- Drive wheel of a toy robot's foot, two per foot and four per robot: 400,000 a year.
- Tyre: soft TPE, 6 mm wide, 21.7 mm bore, 2 mm thick; the tread must run at 26 mm.
- The tyre must not walk off sideways, and no glue is wanted.
- Axle: steel, 2.5 mm, knurled where the wheel sits, with a 45° shoulder that sets the wheel's inner face.
- Along the axle there are 6.4 mm between that inner face and the foot's bearing.
- Load: up to 10 N on one wheel, and 0.07 N m if one wheel takes the foot's whole torque.
- Hard indoor floors, dust.

Torque is the hard part: 0.07 N m on a 2.5 mm axle is 70 / 1.25 = 56 N at the bore's surface. A smooth press fit in plastic would relax with time, so the 2.46 mm bore is pressed over the knurl. The hub is 5.4 mm across, which leaves almost 1.5 mm of wall round it. A lead-in at the inner face starts the axle and stops on its shoulder.

The rim is 22 mm across, so the tyre's 21.7 mm bore is stretched on and the tread comes to 26 mm. A ridge 0.4 mm high round the middle beds into the soft tyre and keeps it from walking off.

The wheel is 6 mm wide and leaves 0.4 mm to the bearing. Both faces are dished to a 1.6 mm web, which keeps the walls even, so the rim stays round as it cools. Acetal is tough and moulds quickly. The mould parts round the ridge, where the tyre hides the line.

The model, in build123d:

```python
"""Wheel."""

import math
from functools import cache
from build123d import *

FAR = 120  # past every wall
DRAFT = math.tan(math.radians(1.5))
FINE_DRAFT = math.tan(math.radians(0.6))  # bosses, ribs and bores
TIGHT = 0.04  # on the diameter of a press fit; where it carries torque, the shaft is knurled as well


def spot(axis, at, level):
    a, b = at[:2]
    return Vector({"x": (level, a, b), "y": (a, level, b), "z": (a, b, level)}[axis])


def polar(r, angle, centre=(0, 0)):
    return (centre[0] + r * math.cos(math.radians(angle)), centre[1] + r * math.sin(math.radians(angle)))


def turned(axis, at, steps):
    """A solid of revolution through each (level, diameter)."""
    points = [(0, steps[0][0]), *((d / 2, level) for level, d in steps), (0, steps[-1][0])]
    face = Face(Wire.make_polygon([spot(axis, polar(r, 37, at), level) for r, level in points]))
    return Solid.revolve(face, 360, Axis(spot(axis, at, 0), spot(axis, (0, 0), 1)))


def post(axis, at, start, end, d, draft=0):
    return turned(axis, at, [(start, d), (end, d + 2 * draft * abs(end - start))])


def bore(axis, at, mouth, floor, d, lead=0.3, draft=FINE_DRAFT):
    """A hole with a lead-in at its mouth."""
    way = math.copysign(1, floor - mouth)
    return turned(axis, at, [(mouth - 0.1 * way, d + 2 * lead + 0.2), (mouth + lead * way, d), (floor, d - 2 * draft * abs(floor - mouth))])


def join(*solids):
    add(list(solids))


def cut(*solids):
    add(list(solids), mode=Mode.SUBTRACT)


AXLE_D = 2.5
WHEEL_D = 26
WHEEL_WIDTH = 6
TYRE = 2
TYRE_RIDGE = 0.4


def dished(d, rim):
    """A wheel with a hub, a middle web and a rim."""
    with BuildPart() as wheel:
        join(turned("z", (0, 0), [(0, d - 0.8), (0.4, d - 0.06), (WHEEL_WIDTH / 2, d), (WHEEL_WIDTH - 0.4, d - 0.06), (WHEEL_WIDTH, d - 0.8)]))
        for face, web in ((0, WHEEL_WIDTH / 2 - 0.8), (WHEEL_WIDTH, WHEEL_WIDTH / 2 + 0.8)):
            cut(post("z", (0, 0), face, web, d - 2 * rim, -DRAFT).cut(post("z", (0, 0), face, web, 5.4, DRAFT)))
        cut(bore("z", (0, 0), 0, FAR, AXLE_D - TIGHT, draft=0))
    return wheel.part


@cache
def make_wheel():
    """The ridge beds into the soft tyre, and keeps it on."""
    d, middle = WHEEL_D - 2 * TYRE, WHEEL_WIDTH / 2
    with BuildPart() as wheel:
        join(dished(d, 1.5), turned("z", (0, 0), [(middle - 0.75, d - 0.4), (middle, d + 2 * TYRE_RIDGE), (middle + 0.75, d - 0.4)]).cut(post("z", (0, 0), 0, FAR, d - 2)))
    return wheel.part


result = make_wheel()
```
